We need 6,000 pins a year for the finger hinges of an air gripper. Measure from the pin's middle. The finger, 9.92 mm wide with a hardened 3.5 mm bore, turns on the pin through 40°, up to 180 times a minute, greased. On each side an aluminium cheek with a 3.5 mm hole runs from 5 to 10.5 mm, and nothing may stand out of its outer face. In each cheek an M2.5 set screw with a tip of about 1.9 mm presses on the pin, 8.4 mm from the middle. A hard push on the fingertip loads the pin with about 360 N across its axis. Fitters must be able to take it out again.

Wear against a hardened bore and a clean surface decide this pin. It is 100Cr6, sawn, turned, hardened to 60 HRC, ground centreless to 3.47 mm and blackened, which leaves 0.03 mm of play in the finger.

About half of the 360 N goes to each cheek. Bending at the middle is 180 × (6.2 − 2.5) = 666 N mm, or about 160 MPa, which is low for this steel.

Each set screw's tip sits in a groove 2.15 mm wide and 3.25 mm in diameter. The groove stops the pin from creeping out, and any mark from the screw stays below the running diameter, so the pin can still be pushed out. With a groove at each end, the pin fits either way round. It is 20.8 mm long and ends 0.1 mm inside both faces; 0.3 mm chamfers lead it in.

The model, in CadQuery:

```python
"""Pivot pin."""

import cadquery as cq

SET_Y = 8.4
PIN_D, PIN_L, PIN_CHAMFER = 3.47, 20.8, 0.3
PIN_GROOVE_D, PIN_GROOVE_W = 3.25, 2.15  # takes the set screw's tip

pin = (
    cq.Workplane("XY")
    .cylinder(PIN_L, PIN_D / 2)
    .edges("%CIRCLE")
    .chamfer(PIN_CHAMFER)
)
grooves = (
    cq.Workplane("XZ")
    .pushPoints([(PIN_GROOVE_D / 2, -SET_Y), (PIN_GROOVE_D / 2, SET_Y)])
    .rect(PIN_D, PIN_GROOVE_W, centered=(False, True))
    .revolve(360, (0, 0, 0), (0, 1, 0))
)

result = pin.cut(grooves)
```
